With 25 N at its free end, this lever draws a drive tray onto its connector, and it pushes the tray 5 mm or more out again when opened. From its 4 mm pivot pin (x toward the free end, y forward, z from mid-height, lever shut), it pulls on a bay edge at y = 1.5 that begins at x = -7.8, through a window at z = -6.6 to 1.8 in a tray side whose outer face is x = -7.2; it pushes on the bay's face at y = 7.5, stops open on the tray side's front edge at y = 5.5 and shut on a fin at (57.5, 6.5), and keeps clear of the next tray at x = -13 and of a slot 12.8 high. It carries a latch 7.6 high that rocks 14 degrees on a 2 mm pin at (67.5, 10) with a coil spring 4.6 × 10 beside it, and a torsion spring of 7.5 bore round the hinge; air must pass between fins at 10 pitch from x = 17.5, and plastics are UL 94 V-0.

A 25 N push 71.5 mm from the pin puts about 210 N on a nose that bears some 8.6 mm from it. That asks for a stiff plastic: PBT with 30% glass, V-0, moulded with the gate at the nose's end so that the fibres run along it. The nose is 7.2 high and bears on about 11 mm², or 18 MPa.

Nose and heel are laid out with the lever 55 degrees open. There the nose lies 0.4 inside the tray's outer face, and the heel's toe, rounded to 0.8, has pushed the tray 6.2 out while staying 0.8 short of the neighbour. The jaw between them has a 2 mm radius, as it is the most stressed place.

The bar is 12 high. Its hinge end is cored down to a web, and four air ways pass through the middle in line with the gaps between the fins. The free end is a pocket for latch and spring, with a peg for the coil and a pad on which the latch rests. A 6.8 mm boss carries the torsion spring.

The model, in CadQuery:

```python
"""Lever. The nose bears on the front edge of the opening in the bay's wall, below the rail's groove. The heel's round toe
meets the bay's face when the lever is 20 degrees open, and pushes the tray out by 6."""

import cadquery as cq
from math import copysign, cos, radians, sin, sqrt, tan

LAND = 6                                                # from that face to the nose's opening in the left wall, beside the groove
PLAY, FIT = 0.3, 0.1                                    # clearances: one that outlasts two pieces' tolerances, and that of a close seat
DEPTH = 23
CORNER_Y = 21
PIVOT = (-45, 15.5)
DRAFT = 1
FIN = 1.5
FIN_PITCH = 10
LEVER_H, LEVER_WALL, LEVER_BORE, LEVER_OPEN = 12, 2, 4.3, 55
HUB_R, BOSS_D, NOSE_R, NOSE_H, NOSE_TIP = 5, 6.8, 10.4, 7.2, 3.3
HEEL_REACH, HEEL_END, HEEL_ROOT, TOE_R = 12.2, -0.4, 8, 0.8                 # as the lever stands open
LEVER_BACK, LEVER_FRONT, LEVER_END, BOX_WALL = 6.5, 19.5, 71.5, 1.6
BOW_FROM, BOW_TO, NECK_FROM, NECK_TO = 8.5, 61.5, 7, 12
NOSE_ROOT, THROAT, THROAT_R = 5.4, 4.2, 2               # the floor of the jaw between nose and heel
LATCH_AT = (67.5, 10)
LATCH_H = 7.6
LATCH_TURN = 14
LATCH_PIN = 2
LATCH_FACE = -3
LATCH_SIDE = 7
SPUR_END, REST_PROUD = -7, 0.6                          # a spur rests on a pad of the lever, far behind the pin, and so aims the hook
SPRING_L = 10
SPRING_ARM = 5
PEG_D, PEG_L = 3, 2.5
NOSE_Y, NOSE_TOP, STOP_Y = DEPTH - LAND - PIVOT[1], NOSE_H - LEVER_H / 2, CORNER_Y - PIVOT[1]       # about the pivot
KEEPER_X = PIVOT[0] + LATCH_AT[0]                       # the fin that the latch hooks behind
FIN_XS = [KEEPER_X + FIN_PITCH * i for i in (*range(-5, 1), 1.5)]
REST_X, REST_Y = LATCH_AT[0] + LATCH_FACE, LATCH_AT[1] + SPUR_END - PLAY     # the pad's rear corner, about the pivot


def when_open(x, y, *radius):
    """A corner of the lever, given by where it stands when the lever is open."""
    turn = radians(LEVER_OPEN)
    return x * cos(turn) + y * sin(turn), y * cos(turn) - x * sin(turn), *radius


HEEL = [when_open(-HEEL_REACH, BOW_FROM, 12), when_open(-HEEL_REACH, HEEL_END, TOE_R), when_open(-HEEL_ROOT, STOP_Y, TOE_R)]
NOSE = [when_open(-THROAT, STOP_Y, THROAT_R), (-NOSE_ROOT, NOSE_Y, 4), (-NOSE_R, NOSE_Y, 1), (-NOSE_R, NOSE_Y - NOSE_TIP, 1),
        (-HUB_R, -HUB_R, 4), (NECK_FROM, -HUB_R, HUB_R), (NECK_TO, LEVER_BACK, 1)]
BAR_CORE = [(16.3, 8.5, 0.8), (16.3, 14.8, 0.8), (1.5, 13, 0.8), (6.5, 8.5, 2)]
NECK_CORE = [(4.4, -2.5, 0.8), (6.2, -2.5, 0.8), (9.5, 6, 0.8), (5.6, 6, 0.8)]
LATCH_REST = [(REST_X - REST_PROUD - BOX_WALL, LEVER_BACK, 1), (REST_X - REST_PROUD - BOX_WALL, REST_Y, 0.8), (REST_X + 1, REST_Y, 1)]


def outline(corners):
    """A sketch from corners, rounded by the radius that each gives."""
    points = [c[:2] for c in corners]
    sketch = cq.Sketch().polygon([*points, points[0]])
    for x, y, radius in corners:
        sketch = sketch.reset().vertices(cq.selectors.NearestToPointSelector((x, y, 0))).fillet(radius)
    return sketch.reset()


def lever_vents():
    """Air ways through the lever, in line with the bezel's, up to the latch spring's box."""
    box = LATCH_AT[0] + LATCH_FACE - SPRING_L - BOX_WALL
    vents = cq.Sketch()
    for left in [x + FIN / 2 - PIVOT[0] for x in FIN_XS if x - PIVOT[0] < box]:
        width = min(FIN_PITCH - FIN, box - left)
        vents = vents.push([(left + width / 2, 0)]).rect(width, LEVER_H - 2 * LEVER_WALL + FIT).reset()
    vents = vents.vertices().fillet(0.8).reset()
    return (
        cq.Workplane("XZ", origin=(0, LEVER_FRONT + 1, 0))
        .placeSketch(vents)
        .extrude(LEVER_FRONT - LEVER_BACK + 2, taper=DRAFT / 2)
    )


def latch_pocket():
    """The room for spring and latch in the lever's free end; the pad behind it and the end of its front wall are the latch's stops."""
    turn, (x, y) = radians(LATCH_TURN), LATCH_AT
    pressed = (LATCH_FACE - (LEVER_FRONT - y) * sin(turn)) / cos(turn)
    rooms = [(LEVER_BACK + BOX_WALL, LEVER_FRONT - BOX_WALL, LATCH_FACE - SPRING_L), (REST_Y - 1, y, LATCH_FACE),
             (REST_Y + BOX_WALL, y, LATCH_FACE - REST_PROUD), (y, LEVER_FRONT + 1, pressed)]
    pocket = cq.Workplane("YZ", origin=(x + LATCH_SIDE, 0, 0))
    for y0, y1, floor in rooms:
        pocket = (
            pocket.moveTo((y0 + y1) / 2, 0)
            .rect(y1 - y0, LATCH_H + 2 * PLAY)
            .extrude(floor - LATCH_SIDE, taper=DRAFT / 2)
        )
    return pocket


def lever_plan(corners, height, inset):
    """The bowed bar's outline at a height, drawn in by inset; the bow runs from the front to the first corner."""
    points = [cq.Vector(*c[:2]) for c in corners] + [cq.Vector(BOW_TO, LEVER_FRONT)]
    # Each side's normal, into the bar
    normals = [cq.Vector(p.y - q.y, q.x - p.x).normalized() for p, q in zip(points, points[1:])]
    chord = points[-1] - points[0]
    bow_r = chord.dot(chord) / (2 * chord.y)
    bow = points[-1] - cq.Vector(0, bow_r)

    # The heel's round touches the bow and the heel's straight back
    radius, back = corners[0][2], normals[0]
    along = cq.Vector(back.y, -back.x)
    centre = points[0] + back * radius
    arm = centre - bow
    reach = arm.dot(along)
    centre = centre + along * (-reach - sqrt(reach ** 2 - arm.dot(arm) + (bow_r - radius) ** 2))
    touch = (bow - centre).normalized()

    # Arcs as centre, normals at both ends, and radius, which is negative in a hollow corner
    arcs = [(bow, cq.Vector(0, -1), touch, bow_r), (centre, touch, back, radius)]
    for (x, y, r), before, after in zip(corners[1:], normals, normals[1:]):
        r = copysign(r, before.cross(after).z)
        arcs.append((cq.Vector(x, y) + (before + after) * (r / (1 + before.dot(after))), before, after, r))

    plan = cq.Workplane("XY", origin=(0, 0, height)).moveTo(BOW_TO, LEVER_FRONT - inset)
    for i, (centre, before, after, r) in enumerate(arcs):
        start, middle, end = [
            (centre - normal * (r - inset)).toTuple()[:2]
            for normal in (before, (before + after).normalized(), after)
        ]
        if i > 1:
            plan = plan.lineTo(*start)
        plan = plan.threePointArc(middle, end)
    return plan.close().val()


def lever_body(hinge_end, to):
    """The bowed bar with its heel, drafted from the parting at the nose's top to the height given."""
    corners = [*HEEL, *hinge_end, *LATCH_REST, (LEVER_END, LEVER_BACK, 3), (LEVER_END, LEVER_FRONT, 7)]
    inset = abs(to - NOSE_TOP) * tan(radians(DRAFT))
    plans = [lever_plan(corners, NOSE_TOP, 0), lever_plan(corners, to, inset)]
    return cq.Workplane(obj=cq.Solid.makeLoft(plans, True))


turn = radians(LEVER_OPEN)
lever = lever_body(NOSE, -LEVER_H / 2).union(
    lever_body([((STOP_Y - LEVER_BACK * cos(turn)) / sin(turn), LEVER_BACK, 1)], LEVER_H / 2)
)
# Boss for the lever spring
lever = lever.union(
    cq.Workplane("XY", origin=(0, 0, NOSE_TOP)).circle(BOSS_D / 2).extrude(LEVER_H / 2 - NOSE_TOP, taper=DRAFT)
)
# The hinge end is cored out down to a web, and the bore is cored from both sides
for side, core in ((1, BAR_CORE), (-1, BAR_CORE), (-1, NECK_CORE)):
    lever = lever.cut(
        cq.Workplane("XY", origin=(0, 0, side * LEVER_H / 2))
        .placeSketch(outline(core))
        .extrude(side * (NOSE_TOP - LEVER_H / 2), taper=DRAFT)
    )
for side in (1, -1):
    lever = lever.cut(
        cq.Workplane("XY", origin=(0, 0, side * LEVER_H / 2))
        .circle(LEVER_BORE / 2)
        .extrude(NOSE_TOP - side * LEVER_H / 2, taper=DRAFT / 2)
    )
lever = lever.cut(lever_vents()).cut(latch_pocket())
# Spring peg, and the seat of the latch's pin
lever = lever.union(
    cq.Workplane("YZ", origin=(LATCH_AT[0] + LATCH_FACE - SPRING_L, 0, 0))
    .moveTo(LATCH_AT[1] + SPRING_ARM, 0)
    .circle(PEG_D / 2)
    .extrude(PEG_L, taper=5)
)
lever = lever.cut(cq.Workplane("XY").moveTo(*LATCH_AT).circle(LATCH_PIN / 2).extrude(LEVER_H, both=True))

result = lever
```
